- 20,000 a year, for a small walking toy whose two leg modules hang from a tray at their top. This part ties their lower edges so that they cannot spread.
- Datum: the robot's middle, at the height of the notches; x across, y lengthwise.
- Each module has two plates, at x = 26.8 to 29.8 and 35.2 to 38.2, mirrored on the other side.
- Each plate has two round notches of 2.6 mm at y = ±8.5. They open downward through a 2.1 mm throat with a springy lip that yields 0.4 mm.
- The gearbox's flat underside is 1.8 mm above the notches' centres.
- Load: up to about 5 N of spreading force a side, when a child presses on the toy.
- Fitted after both modules, from below, by hand.

Eight notches, in line by pairs, and a light pull call for one piece that snaps in and locks endways.

- **Rods:** four 2.5 mm rods lie in the 2.6 mm notches. Each passes both plates of a module, and pushes a lip in each 0.4 mm aside at the 2.1 mm throat.
- **Endways hold:** a round rod alone would slide out of its notch under the pull. A 4 mm collar, 5 mm wide, therefore sits in the 5.4 mm gap between the plates and bears on them.
- **Body:** two crossed arms, 2.3 mm wide, join the rods through end bars and a middle knot. This is a direct path for 5 N and uses little plastic.
- **Thickness:** 2.8 mm, so the top lies 1.4 mm above the notch centres and clears the gearbox by 0.4 mm.
- **Making:** moulded in ABS, which is ample at under 1 MPa in the arms. The mould parts through the rods, so it needs no slide.

The part in CadQuery (millimetres):

```python
"""Brace. A bow tie under the gearbox; its four rods snap into the plates and keep the modules from spreading."""

import math
import cadquery as cq

PLAY, END_PLAY = 0.2, 0.15  # running fits of the legs: on the diameter, and endways
LEAD_IN = 0.3
MODULE_X = 32.5
GEAR_W = 5
PLATE_IN = GEAR_W / 2 + PLAY
PLATE_T = 3
PLATE_OUT = PLATE_IN + PLATE_T
BRACE_AT = (8.5, -13.3)
BRACE_D = 2.6
BRACE_KNOT, BRACE_COLLAR_D = (10, 4.5), 4


def peg(d, length):
    """A peg on z = 0, with a lead-in."""
    return (
        cq.Workplane("XZ")
        .polyline([(0, 0), (d / 2, 0), (d / 2, length - LEAD_IN), (d / 2 - LEAD_IN, length), (0, length)])
        .close()
        .revolve(360, (0, 0), (0, 1))
    )


def both_ends(point):
    return [(-point[0], point[1]), point]


rod_d, bar_x, rod_y = BRACE_D - 0.1, MODULE_X - PLATE_OUT - END_PLAY - BRACE_D / 2, BRACE_AT[0]
thickness = BRACE_D + 0.2

brace = cq.Workplane("XY").box(*BRACE_KNOT, thickness).edges("|Z").fillet(1)
for way in (-1, 1):
    brace = brace.union(
        cq.Workplane("XY")
        .slot2D(
            2 * math.hypot(bar_x, rod_y) + BRACE_D - LEAD_IN,
            BRACE_D - LEAD_IN,
            math.degrees(math.atan2(way * rod_y, bar_x)),
        )
        .extrude(thickness / 2, both=True)
    )
brace = brace.union(
    cq.Workplane("XY")
    .pushPoints(both_ends((bar_x, 0)))
    .box(BRACE_D, 2 * rod_y + BRACE_D + 1, thickness)
    .edges("|Z")
    .fillet(0.8)
)

collar = (
    cq.Workplane("XY", origin=(0, 0, MODULE_X - bar_x))
    .circle(BRACE_COLLAR_D / 2)
    .extrude(GEAR_W / 2, both=True)
)
rod = peg(rod_d, MODULE_X + PLATE_OUT + 0.5 - bar_x).union(collar)
for x in (-1, 1):
    for y in (-1, 1):
        brace = brace.union(rod.rotate((0, 0, 0), (0, 1, 0), 90 * x).translate((x * bar_x, y * rod_y, 0)))

result = brace
```
